The cover closes the underside of a slurry pump, lets the slurry in and carries an adjustable wear plate.

Angles are from one datum radius:
- Pump casing: 410 mm bore, O-ring of 428 mm in its face, six M16 threads on a 464 mm circle at 0°, 60° and so on.
- Wear plate inside that bore: 220 mm eye, underside 9.5 mm above the casing's face. It must be moved up by 10 mm in use, and locked. It has three M12 threads on a 320 mm circle, at 30°, 150° and 270°.
- Below hangs a strainer, on four M16 screws on the 464 mm circle, at 45°, 135° and so on.
- The pump's 5 bar pushes the wear plate down with 47 kN.
- Sand and 60 mm stones pass the eye.
- 20 a year.

Sand wears this part and the wear plate pushes on it, so I cast it in ductile iron. It is milled from both sides. The rim leans 1 mm for draft.

It is a disc of about 508 mm, 22 mm thick, with a 409.9 mm spigot 5 mm high that centres it in the casing. The spigot ends 4.5 mm under the wear plate. The eye is 220 mm, like the plate's, and flares to 244 mm below.

Three 13.5 mm holes take bolts that pull the plate down. Between them, three M12 threads take screws that push it up. Used against each other, they set the plate and lock it.

The 47 kN act at a radius of 160 mm and the casing's screws hold at 232 mm. That twists the ring with 47,000 × 72 / 2π = 540 N m. Less a screw hole, its modulus is about 10,000 mm³, so it sees some 54 MPa.

Four M16 threads between the casing's screws carry the strainer.

The part in CadQuery (millimetres):

```python
"""Suction cover. Its underside is z = 0, the casing's face lies on z = 22, and the datum radius is +x."""

import math
import cadquery as cq

EDGE = 1
CLEAR = {3: 3.4, 4: 4.5, 5: 5.5, 6: 6.6, 8: 9, 10: 11, 12: 13.5, 14: 15.5, 16: 17.5, 20: 22}  # holes for bolts
VOLUTE_BORE = 410
CASE_R = 250
CASE_BOLTS_R = 232
EYE_R = 110
WEAR_BOLTS_R = 160
SUCTION_T = 22
SUCTION_SPIGOT = 5


def polar(radius, angle):
    return radius * math.cos(math.radians(angle)), radius * math.sin(math.radians(angle))


def circle_of(radius, count, start=0):
    return [polar(radius, start + k * 360 / count) for k in range(count)]


COVER_BOLTS, STRAINER_BOLTS = circle_of(CASE_BOLTS_R, 6), circle_of(CASE_BOLTS_R, 4, 45)
PULL_SCREWS, JACK_SCREWS = circle_of(WEAR_BOLTS_R, 3, 30), circle_of(WEAR_BOLTS_R, 3, 90)
SPIGOT_R = VOLUTE_BORE / 2 - 0.05
SUCTION_H = SUCTION_T + SUCTION_SPIGOT
SUCTION_COVER = [(EYE_R + 12, 0), (CASE_R + 3, 0), (CASE_R + 4, SUCTION_T), (SPIGOT_R, SUCTION_T), (SPIGOT_R, SUCTION_H), (EYE_R, SUCTION_H),
                 (EYE_R, SUCTION_H - 12)]

cover = (
    cq.Workplane("XZ")
    .polyline(SUCTION_COVER).close()
    .revolve(360, (0, 0, 0), (0, 1, 0))
    .faces(">Z").edges().chamfer(EDGE)
    .faces(">Z").workplane(origin=(0, 0, SUCTION_H))
    .pushPoints(COVER_BOLTS).hole(CLEAR[16])
    .pushPoints(STRAINER_BOLTS).hole(16)
    .pushPoints(PULL_SCREWS).hole(CLEAR[12])
    .pushPoints(JACK_SCREWS).cboreHole(12, CLEAR[12], SUCTION_SPIGOT)
)

result = cover
```
